- Clamping screw for the sliding parts of a camera gimbal; a hand lever turns it.
- Lever: aluminium, 4 mm thick, with a 5.0 mm reamed hole. It is joined on once the screw is in place, so that it points the right way when tight.
- Thread: M4, in aluminium.
- From the clamp's outer face, the screw's end meets an aluminium part 7.1 mm deep in two places and 8.5 mm deep in the third. The lever must still turn clear of the face.
- Torque: 40 N by hand at 22 mm, about 0.9 N m, many times a day.
- Vibration must not loosen it.
- 120 a year, all alike.

The joint between lever and screw must carry 0.9 N m and be made last, at a chosen angle. So the head is a 5.03 mm cylinder, 3.5 mm long and knurled, which is pressed into the lever at any angle. The knurl bites into the soft aluminium. I expect it to hold 2.2 N m, to be tested. A chamfer leads it in.

The stud is 14 mm long. With 4 mm in the lever, 10 mm remain: 8.5 for the deepest clamp and 1.5 of air under the lever. The thread runs up to 0.6 mm below the lever.

The tip is a flat 3 mm face, which presses without digging in like a point. The thread takes a reusable locking coat against vibration. Such coats are good for about five removals, not for many openings a day, so this one wears out in use. One day's openings can use it up, so at every opening the crew must feel that the loosened lever still drags; if it turns freely, the stud comes out with its lever and is coated afresh before the next flight.

It is turned from 303, which cuts well and doesn't rust in the crew's hands.

The part in build123d (millimetres):

```python
"""Lock stud. M4 with a knurled head, onto which the lever is pressed; the thread takes a reusable locking coat."""

from build123d import *

STANDING = (Align.CENTER, Align.CENTER, Align.MIN)
PITCH = {2: 0.4, 2.5: 0.45, 3: 0.5, 4: 0.7, 5: 0.8, 6: 1}
STUD_LONG = 14
LEVER_BORE, STUD_HEAD, STUD_PRESS = 5, 3.5, 0.03  # the studs' knurled heads


def turned(profile, mode=Mode.ADD):
    with BuildSketch(Plane.XZ) as section:
        Polygon(*profile, align=None)
    revolve(section.sketch, Axis.Z, mode=mode)


def drill(bores):
    kinds = {}
    for hole in bores:
        kinds.setdefault(hole[2:], []).append(Plane(hole.at, z_dir=hole.along))
    for (d, depth, kind, sink, blind), mouths in kinds.items():
        with Locations(*mouths):
            Cylinder(d / 2, depth, align=STANDING, mode=Mode.SUBTRACT)
            if blind and kind != "plain":  # the pilot runs on past a thread or a reamed seat
                under = PITCH[d] if kind == "tap" else 0.2
                Cylinder((d - under) / 2, depth + max(3 * under, 1), align=STANDING, mode=Mode.SUBTRACT)
            if sink:
                Cone(sink / 2, 0, sink / 2, align=STANDING, mode=Mode.SUBTRACT)


def stud_profile(long):
    head = (LEVER_BORE + STUD_PRESS) / 2
    return [(1.5, -long), (2, 0.5 - long), (2, -STUD_HEAD), (head, -STUD_HEAD), (head, -0.5), (head - 0.2, 0)]


long = STUD_LONG
profile = [(0, -long), *stud_profile(long), (0, 0)]
bores = ()

with BuildPart() as piece:
    turned(profile)
    drill(bores)

result = piece.part
```
